Design the cover that closes a wheel motor and cools its driver, without a fan. Datum is its seat on the bearing plate; plus is outward.

- Plate: 84.95 spigot, 5 long, with O-ring; 101.2 flange, 4 thick, with the wider housing behind it. Four M3 screws on 95.4 reach the housing, from 22.5°; between them are four screw heads, 5.5 x 3.
- Driver board: 80 across, near face at +11.6, four M2.5 screws at ±14.75, ±23. Six transistors, 1 high, cover 19 x 15.6 centred at x = -24, under a 1 mm thermal pad that is to be squeezed to 0.8.
- Cable block on the outside: M2.5 screws at x = 24 and 35.5, y = ±12.8. Two 9 mm cables lie 5.3 above your outer face at y = ±4.7; their cores go in beyond x = 29. The block clamps them at x = 24.4 and 28; you supply the tooth between. Its rubber grommet seals round the cables at x = 19.3 to 23.8, and the grommet's bead round an opening up to 18 wide that ends at x = 39.4.

It must pass a 110 mm hole and keep dust out. 2,000 a year.

Fins, posts and pockets in one thin shell suit die casting at 2,000 a year, in A380. Only the 85 mm seal bore, the seat and the skirt's straight 101.8 mm bore are turned; then it is drilled and tapped. It is painted outside only, with the threads plugged, as paint in the seal bore would fill the 0.05 mm of play on the spigot.

The outer face is at +21. Its roof is 7 mm thick, and the gaps between the fins, spaced 24 to a turn inside and 48 outside, are 5 mm deep, so a closed 2 mm floor keeps dust out. Sixteen drafted pockets, 16 mm deep, lighten the rim. The largest diameter is 105.6 mm.

Four posts hold the board 2.4 mm off the roof. Over the transistors a pedestal comes down 0.6 mm and leaves 1.8 mm for transistor and pad, which squeezes the pad by 0.2 mm: a short way for the heat.

Under the cable block the fins give way to a flat pad, thinned from inside. An 18 x 10.4 mm slot lets the cores in, and the grommet and its bead seal round it. The clamp tooth stands 1.5 mm high at x = 26.2 and bites 0.7 mm into both jackets. Cored hollows, drilled out to 6 mm at the mouth, clear the plate's screw heads.

The part in build123d (millimetres):

```python
"""Rear cover. Its seat on the bearing plate is at z = 61, and +z is outward."""

from dataclasses import dataclass
from math import asin, cos, degrees, hypot, radians, sin, tan
from build123d import *

def polar(r, angle):
    return r * cos(radians(angle)), r * sin(radians(angle))


def bolt_circle(d, count, start=0):
    return [polar(d / 2, start + k * 360 / count) for k in range(count)]


PITCH = {2.5: 0.45, 3: 0.5, 4: 0.7, 5: 0.8, 6: 1, 8: 1.25}
TAP_DRILL = {2.5: 2.05, 3: 2.5, 4: 3.3, 5: 4.2, 6: 5, 8: 6.8}
DRILL_POINT, REAM_STOCK = 140, 0.2


@dataclass
class Holes:
    """Like holes that enter a face at height z and run along way (1 or -1)."""
    name: str
    spots: list
    z: float
    way: int
    d: float
    depth: float
    kind: str = "drill"  # drill, flat, tap or ream
    through: bool = False
    counterbore: tuple = ()  # diameter, depth
    chamfer: float = 0

    @property
    def drill_d(self):
        return TAP_DRILL[self.d] if self.kind == "tap" else round(self.d - REAM_STOCK, 1) if self.kind == "ream" else self.d

    @property
    def drill_depth(self):
        if self.through:
            return self.depth
        return self.depth + (2 * PITCH[self.d] if self.kind == "tap" else 0.7 if self.kind == "ream" else 0)

    @property
    def point(self):
        return 0 if self.kind == "flat" else self.drill_d / 2 / tan(radians(DRILL_POINT / 2))


RIBS = 8
PLATE_FACE = 61
SPIGOT_D = 85
SPIGOT_END = 66
COVER_Z, COVER_END, COVER_D, COVER_END_D = 57.2, 82, 105.6, 104
FIN_T, FIN_H, FIN_DRAFT = 1.2, 5, 3
INNER_FINS, INNER_FIN_R, OUTER_FINS, OUTER_FIN_R = 24, (10, 27.1), 48, (28.4, 43.8)
POCKET_R, POCKET_DEPTH, POCKET_DRAFT, SPOKE_W, LAND_W = (45.4, 50.4), 16, 2.4, 1.6, 9
COVER_CIRCLE, COVER_HEAD_DEPTH = 95.4, 6
COVER_SPOTS, PLATE_SPOTS = bolt_circle(COVER_CIRCLE, 4, 22.5), bolt_circle(COVER_CIRCLE, 4, 67.5)
BOSS_D, BOSS_SPOTS = 5, [(x, y) for x in (-14.75, 14.75) for y in (-23, 23)]
PAD_X, PAD_W = 14.5, 33
SKIRT_BORE, COVER_FLOOR, PAD_RELIEF = 101.8, 75, 1.8
CABLE_SLOT_X, CABLE_SLOT_W, CABLE_SLOT_R = (29, 39.4), 18, 3
BLOCK_SPOTS = [(x, y) for x in (24, 35.5) for y in (-12.8, 12.8)]
CABLE_D = 9
CABLE_H = 5.3
GROMMET_X = (19.3, 23.8)
CLAMP_PITCH = 1.8
CLAMP_TOOTH_T = 1.2
BITE = 0.7
CLAMP_TEETH = [GROMMET_X[1] + CLAMP_TOOTH_T / 2 + k * CLAMP_PITCH for k in range(3)]
DRIVER_D = 80
DRIVER_T = 1.6
DRIVER_Z = 71
DRIVER_BACK = DRIVER_Z + DRIVER_T
BRIDGE_X = (-31, -24, -17)
FET_SIZE = (5, 6, 1)
HEAT_PAD_SIZE = (21, 17, 0.8)
COVER_CROWN = [(COVER_END_D, COVER_END, 0.4), (0, COVER_END), (0, COVER_FLOOR), (82.6, COVER_FLOOR, 1)]
REAR_COVER = [(SKIRT_BORE, COVER_Z, 0.3), (COVER_D, COVER_Z), *COVER_CROWN, (83.4, SPIGOT_END + 1), (SPIGOT_D, SPIGOT_END + 1),
              (SPIGOT_D, PLATE_FACE, 0.8), (SKIRT_BORE, PLATE_FACE)]
REAR_COVER_HOLES = [Holes("cover screws", COVER_SPOTS, COVER_END, -1, 3.4, COVER_END - PLATE_FACE, through=True, counterbore=(6, COVER_HEAD_DEPTH)),
                    Holes("boss holes", BOSS_SPOTS, COVER_END, -1, 2.5, 2.4),
                    Holes("block screws", BLOCK_SPOTS, COVER_END, -1, 2.5, 4.3, "tap"),
                    Holes("room for the plate screws", PLATE_SPOTS, PLATE_FACE, 1, 6, 3.5, "flat"),
                    Holes("board screws", BOSS_SPOTS, DRIVER_BACK, 1, 2.5, 4.2, "tap")]
ON_BASE = (Align.CENTER, Align.CENTER, Align.MIN)


def corners(profile):
    """The (radius, z) corners of a profile, with its chamfers."""
    plain, points = [(p[0] / 2, p[1]) for p in profile], []
    for k, (r, z) in enumerate(plain):
        size = profile[k][2] if len(profile[k]) > 2 else 0
        if not size:
            points.append((r, z))
            continue
        for to_r, to_z in (plain[k - 1], plain[(k + 1) % len(plain)]):
            share = size / hypot(to_r - r, to_z - z)
            points.append((r + (to_r - r) * share, z + (to_z - z) * share))
    return points


def half_section(profile):
    with BuildSketch(Plane.XZ) as outline:
        Polygon(*corners(profile), align=None)
    return outline.sketch


def cut_holes(patterns):
    """Cuts hole patterns into the part that is being built."""
    for h in patterns:
        rows = [(h.d, 0), (h.d, h.depth)]
        if h.counterbore:
            rows = [(h.counterbore[0], 0), h.counterbore, (h.d, h.counterbore[1]), (h.d, h.depth)]
        if h.chamfer:
            rows[:1] = [(h.d + 2 * h.chamfer, 0), (h.d, h.chamfer)]
        if h.drill_depth > h.depth:
            rows += [(h.drill_d, h.depth), (h.drill_d, h.drill_depth)]
        rows = [(0, 0), *rows, (0, h.drill_depth + (0 if h.through else h.point))]
        cutter = revolve(half_section([(d, h.z + h.way * depth) for d, depth in rows]), Axis.Z, mode=Mode.PRIVATE)
        with Locations(*h.spots):
            add(cutter, mode=Mode.SUBTRACT)


def sector(radii, angle, margins, corner):
    """A pocket in the cover's end face, standing off the radial lines at 0 and at angle by the two margins."""
    with BuildSketch(Plane.XY.offset(COVER_END)) as pocket:
        with BuildLine():
            arcs = []
            for r in radii:
                first, last = degrees(asin(margins[0] / r)), angle - degrees(asin(margins[1] / r))
                arcs.append(CenterArc((0, 0), r, first, last - first))
            for end in (0, 1):
                Line(arcs[0] @ end, arcs[1] @ end)
        make_face()
        fillet(pocket.vertices(), corner)
    return pocket.sketch


def drafted(sketch, depth, draft):
    """A prism that narrows by draft as it runs from a level sketch, upward or (depth negative) downward."""
    face = sketch.face()
    face = face if face.normal_at().Z * depth > 0 else -face
    return Solid.extrude_taper(face, (0, 0, depth), draft)


def clamp_tooth(x, width, root, tip):
    """A drafted bar across both cables."""
    with BuildSketch(Plane.XY.offset(root)) as plan:
        with Locations((x, 0)):
            Rectangle(CLAMP_TOOTH_T, width)
    return drafted(plan.sketch, tip - root, 5)


def fin_gaps():
    """The room between the cover's fins, less the cable block's pad and the four bosses."""
    with BuildPart() as gaps:
        for count, radii in ((INNER_FINS, INNER_FIN_R), (OUTER_FINS, OUTER_FIN_R)):
            gap = drafted(sector(radii, 360 / count, (FIN_T / 2, FIN_T / 2), 0.5), -FIN_H, FIN_DRAFT)
            with PolarLocations(0, count):
                add(gap)
        with BuildSketch(Plane.XY.offset(COVER_END - FIN_H), mode=Mode.PRIVATE) as pad:
            with Locations((PAD_X, 0)):
                RectangleRounded(COVER_D / 2, PAD_W + 0.5, 1.5, align=(Align.MIN, Align.CENTER))
        add(drafted(pad.sketch, FIN_H + 1, FIN_DRAFT), mode=Mode.SUBTRACT)
        with Locations(*[(x, y, COVER_END - FIN_H) for x, y in BOSS_SPOTS]):
            Cone(BOSS_D / 2 + 0.3, BOSS_D / 2, FIN_H, align=ON_BASE, mode=Mode.SUBTRACT)
    return [gap for gap in gaps.solids() if gap.volume > 20]


def rim_pockets():
    """Sixteen pockets round the cover's rim, between thin spokes and broad lands in turn."""
    pockets = []
    for start, margins in ((0, (SPOKE_W / 2, LAND_W / 2)), (180 / RIBS, (LAND_W / 2, SPOKE_W / 2))):
        pocket = drafted(sector(POCKET_R, 180 / RIBS, margins, 1.3), -POCKET_DEPTH, POCKET_DRAFT)
        pockets += [pocket.rotate(Axis.Z, start + k * 360 / RIBS) for k in range(RIBS)]
    return pockets


profile = REAR_COVER
holes = REAR_COVER_HOLES

recesses = fin_gaps() + rim_pockets()
with BuildPart() as cover:
    revolve(half_section(profile), Axis.Z)
    with Locations(*[(x, y, DRIVER_BACK) for x, y in BOSS_SPOTS]):  # board posts
        Cone(2.8, 3.2, COVER_FLOOR - DRIVER_BACK, align=ON_BASE)
    with BuildSketch(Plane.XY.offset(COVER_FLOOR), mode=Mode.PRIVATE) as pedestal:  # takes the MOSFETs' heat
        with Locations((BRIDGE_X[1], 0)):
            RectangleRounded(HEAT_PAD_SIZE[0] + 2, HEAT_PAD_SIZE[1] + 1, 1)
    add(drafted(pedestal.sketch, DRIVER_BACK + FET_SIZE[2] + HEAT_PAD_SIZE[2] - COVER_FLOOR, 10))
    with BuildSketch(Plane.XY.offset(COVER_FLOOR), mode=Mode.PRIVATE) as relief:  # thins the cable block's pad
        Circle(DRIVER_D / 2)
        with Locations((PAD_X + 2, 0)):
            Rectangle(COVER_D / 2, PAD_W - 2, align=(Align.MIN, Align.CENTER), mode=Mode.INTERSECT)
        fillet(relief.vertices(), 1.5)
    add(drafted(relief.sketch, PAD_RELIEF, 10), mode=Mode.SUBTRACT)
    with Locations(*[(x, y, COVER_FLOOR + 0.4) for x, y in BLOCK_SPOTS]):  # keep the block's screw holes blind
        Cone(1.5, 1.9, PAD_RELIEF, align=ON_BASE)
    with BuildSketch(Plane.XY.offset(COVER_END), mode=Mode.PRIVATE) as slot:
        with Locations((sum(CABLE_SLOT_X) / 2, 0)):
            RectangleRounded(CABLE_SLOT_X[1] - CABLE_SLOT_X[0], CABLE_SLOT_W, CABLE_SLOT_R)
    add(drafted(slot.sketch, COVER_FLOOR + PAD_RELIEF - COVER_END, POCKET_DRAFT), mode=Mode.SUBTRACT)
    with Locations(*[(x, y, PLATE_FACE - 1) for x, y in PLATE_SPOTS]):  # cores in the plain lands
        Cone(2.75, 2, POCKET_DEPTH + 1, align=ON_BASE, mode=Mode.SUBTRACT)
    cut_holes(holes)
    add(recesses, mode=Mode.SUBTRACT)
    add(clamp_tooth(CLAMP_TEETH[1], CABLE_SLOT_W - 1, COVER_END, COVER_END + CABLE_H - CABLE_D / 2 + BITE))

result = cover.part
```
